A rectangular yoke carries two steered wheels, one under each short side. Design the short side.

Datum: the middle of this side, on its centre line. The two long beams are 88.9 mm square tubes with 4.76 mm walls. Their centre lines cross yours 127 mm either side of the datum, and the yoke's outer faces should end flush. A flat steel pad, 330 mm long, is welded beneath for the wheel's leg. Pad, leg and wheel are centred 20 mm from the datum, toward one of the beams.

The wheel puts 2.75 kN upward, 215 mm inboard of your centre line, and pushes lengthwise or sideways with up to 2.2 kN at the ground, 860 mm below. Two cables, 10 and 8 mm thick, cross this side from inside to outside at mid-height, 45 mm from the datum. Their rubber grommets fit 30 mm holes. Rain that follows the cables into the yoke leaves by 8 mm holes in the undersides of the beams. Wet and muddy; two per machine.

The load twists and bends this side at once, which suits a closed section. I keep the beams' own box, 88.9 × 88.9 × 4.76 mm in S355, so the yoke is flush all round and the pad lies flat beneath.

- Twist: 2.75 × 0.215 + 2.2 × 0.86 = 2.5 kN m. The leg stands 107 mm from one beam and 147 mm from the other, so up to 147/254 = 58% goes to one side of it, or 21 MPa of shear.
- Bending: 2.2 kN × 0.86 = 1.9 kN m, again up to 58% to one side of the leg, or 27 MPa.

Both ends are sawn at 45°. The outer face is 342.9 mm long and the inner one 165.1 mm, and the mitres leave no open tube ends.

The cables go straight through two 30 mm holes, one in each upright wall, 45 mm from the middle. At mid-height the wall carries little of the bending, and the hole's edge stays 22 mm from the inner corner of the mitre.

The model, in FreeCAD:

```python
"""Yoke end."""

import math
import FreeCAD as App
import Part
from FreeCAD import Vector


TUBE = 88.9
WALL = 4.76
YOKE_W = 342.9
YOKE_Y = (YOKE_W - TUBE) / 2
YOKE_END = (TUBE, TUBE, WALL, -YOKE_Y, YOKE_Y, (45, -45))
YOKE_WAY_Y, YOKE_WAY_D = -45, 30
THROUGH_WALL = WALL + 1
YOKE_END_HOLES = [(Vector(YOKE_WAY_Y, s * TUBE / 2, 0), Vector(0, -s, 0), YOKE_WAY_D, THROUGH_WALL) for s in (1, -1)]


def drill(shape, holes):
    for at, along, d, depth in holes:
        shape = shape.cut(Part.makeCylinder(d / 2, depth, at, along))
    return shape


def rounded_bar(start, length, w, h, radius):
    box = Part.makeBox(length, w, h, Vector(start, -w / 2, -h / 2))
    return box.makeFillet(radius, [e for e in box.Edges if e.BoundBox.XLength > length / 2])


def box_section(bar):
    """A sawn length of box section with its mitres."""
    w, h, wall, start, end, mitres = bar  # box section along x: w along y, h along z
    length = end - start + 4 * w
    outer = rounded_bar(start - 2 * w, length, w, h, 2 * wall)
    inner = rounded_bar(start - 2 * w, length, w - 2 * wall, h - 2 * wall, wall)
    left, right = [w * math.tan(math.radians(mitre)) for mitre in mitres]
    sawn = Part.Face(Part.makePolygon([
        Vector(start - left, -w, -h),
        Vector(end - right, -w, -h),
        Vector(end + right, w, -h),
        Vector(start + left, w, -h),
        Vector(start - left, -w, -h),
    ])).extrude(Vector(0, 0, 2 * h))
    return outer.cut(inner).common(sawn)


bar = YOKE_END
holes = YOKE_END_HOLES

result = drill(box_section(bar), holes)
Part.show(result)
```
